The filter tray of a robot vacuum lifts out of the dust bin whenever the owner cleans it, and dusty air must not slip past its edge at up to 1,500 Pa. Seen from above, from the centre of the bin's rear arc, the bin's inner wall runs at x ±86, y −49.5 and radius 145, and a collar hanging 5 mm down from the tray runs 2.2 mm inside it all round. The seal works in that gap, must come out with the tray, and is needed 100,000 times a year.

A foam ring on the tray's collar seals sideways against the bin's wall, so it works however firmly the tray is pressed down. It also grips the bin lightly and holds the tray in place.

The ring is 3 mm wide in a 2.2 mm gap, so it is squeezed by 27%. That is enough to follow the wall and still easy to pull out by hand. It is 2 mm high and sits directly under the tray, on the upper part of the 5 mm collar; the bare collar below it leads the tray into the bin.

Its inner edge has the collar's outline, so it slips on without stretching and is glued there, with contact adhesive on the collar's side. The whole ring is die-cut in one piece from flat foam sheet, which leaves no joint to leak. The sheet has no adhesive backing: that would stick the ring's top to the tray, and hold its outer 0.8 mm where the tray rests on the bin's rim. The outer corners are rounded by 1 mm.

CAD program (CadQuery, mm):

```python
"""Bin seal."""

import math
import cadquery as cq

WALL = 2
BIN_X = 88
BIN_FRONT_Y = -47.5
BIN_R = 147
SEAL_W, SEAL_H, SEAL_GAP = 3, 2, 2.2  # the ring's width and height, and the gap that it fills


def bin_outline(inset=0, half=BIN_X):
    x, r = half - inset, BIN_R - inset
    front_y = BIN_FRONT_Y - inset
    side_y = -math.sqrt(r**2 - x**2)
    return (
        cq.Workplane("XY")
        .moveTo(-x, front_y)
        .lineTo(-x, side_y)
        .threePointArc((0, -r), (x, side_y))
        .lineTo(x, front_y)
        .close()
    )


def make_bin_seal():
    rim = bin_outline(WALL + SEAL_GAP - SEAL_W).extrude(SEAL_H).edges("|Z").fillet(1)
    return rim.cut(bin_outline(WALL + SEAL_GAP).extrude(SEAL_H))


result = make_bin_seal()
```
